On the rear end of a hollow shaft in a robot's forearm sits a toothed wheel, driven from a 22-tooth pulley at 11:18 by an HTD 5M belt 9 mm wide. Counting rearward from the rear face of the shaft's 30 × 47 × 9 bearing, the shaft (30.01 mm) ends at 20 mm, a 5 × 3 × 10 key is centred at 10 mm, and the belt runs from 24 to 33 mm. A retaining plate with a 42 mm hole covers the first 2 mm. Inside the belt's plane the wheel must also support a second shaft's 20 × 37 × 9 bearing, at 24 to 33 mm, and let it shift lengthwise by up to 1 mm. Torque is 2.6 Nm at peak, speed 3,580 rpm, temperature 5 to 55 °C; 1,500 a year.

The ratio calls for 36 teeth, 56.2 mm across. At peak the belt pulls with 2.6 / 0.0286 = 91 N, so strength isn't the issue; the fits are.

The 29.98 mm bore is pressed onto the shaft with 0.03 mm. An aluminium hub would lose about 0.012 mm of that between 20 and 55 °C, and its bearing seat would loosen as well. I turn the wheel from C45, broach the keyway and mill the tooth grooves.

The first 4 mm of the hub are 36 mm across, to pass the retaining plate and bear on the inner ring only. The keyway leaves just 1.2 mm of wall there, and 1.0 mm at its corners, but the key itself begins at 5 mm, where the hub is 44 mm across.

The rear mouth is bored to 37.01 mm, 12 mm deep. The second bearing slides in it, with 2 mm free ahead. The teeth are 11 mm wide, 1 mm more than the belt on each side, behind a 61.2 mm rim.

The part in CadQuery (millimetres):

```python
"""A4 wheel."""

import math
import cadquery as cq

TIGHT = 0.02  # comes off the bore of a pressed hub


def sliding(d):
    """The seat of a floating bearing, H7."""
    return d + 0.01


BULKHEAD = 6

# Parallel key, DIN 6885. sunk: its depth in the shaft.
KEY_WIDTH, KEY_HEIGHT, KEY_SUNK = 5, 3, 1.4

BELT_PITCH = 5
BELT_WIDTH = 9
GROOVE_R, GROOVE_DEEP, TOOTH_TIP_R = 1.65, 2.25, 0.5
TUBE_PULLEY_TEETH = 36
PULLEY_FACE, PULLEY_RIM, RIM_HIGH = BELT_WIDTH + 2, 2, 2.5
A4_BELT_AT = -27
A4_END = 30
A5_BACK_BEARING = (20, 37, 9)
PULLEY_LENGTH = PULLEY_RIM + PULLEY_FACE
A4_WHEEL_LENGTH = BULKHEAD - A4_BELT_AT + 1

# Along z: hub, rim, teeth.
r = round(TUBE_PULLEY_TEETH * BELT_PITCH / math.tau - 0.57, 2)
rim_r = round(r + RIM_HIGH, 1)
b = (A4_END - TIGHT) / 2
n = A4_WHEEL_LENGTH
hub_end = n - PULLEY_LENGTH
start = hub_end + PULLEY_RIM

# the wider mouth of the bore, and its depth
room_r, room_deep = sliding(A5_BACK_BEARING[1]) / 2, A5_BACK_BEARING[2] + 3

profile = [
    (b + 0.5, 0),
    (18, 0),
    (18, 4),
    (22, 4),
    (22, hub_end),
    (rim_r, hub_end),
    (rim_r, start),
    (r, start),
    (r, n - 0.5),
    (r - 0.5, n),
    (room_r + 0.4, n),
    (room_r, n - 0.4),
    (room_r, n - room_deep),
    (b, n - room_deep),
    (b, 0.5),
]
wheel = cq.Workplane("XZ").polyline(profile).close().revolve(360, (0, 0), (0, 1))

# From the axis to the floor of the hub's keyway.
reach = A4_END / 2 - KEY_SUNK + KEY_HEIGHT + 0.2
keyway = cq.Workplane("XY").box(reach, KEY_WIDTH, n, centered=(False, True, False))

# Round grooves between rounded tips.
centre, tips = r - GROOVE_DEEP + GROOVE_R, GROOVE_R + TOOTH_TIP_R
land, air = centre + TOOTH_TIP_R, tips + 0.25
groove = (
    cq.Workplane("XY", origin=(0, 0, start))
    .moveTo(centre, -GROOVE_R)
    .threePointArc((centre - GROOVE_R, 0), (centre, GROOVE_R))
    .tangentArcPoint((land, tips), relative=False)
    .lineTo(land, air)
    .lineTo(land + 4, air)
    .lineTo(land + 4, -air)
    .lineTo(land, -air)
    .lineTo(land, -tips)
    .tangentArcPoint((centre, -GROOVE_R), relative=False)
    .close()
    .extrude(n - start)
)
grooves = (
    cq.Workplane("XY")
    .polarArray(0, 0, 360, TUBE_PULLEY_TEETH)
    .eachpoint(lambda loc: groove.val().moved(loc))
)

result = wheel.cut(keyway).cut(grooves)
```
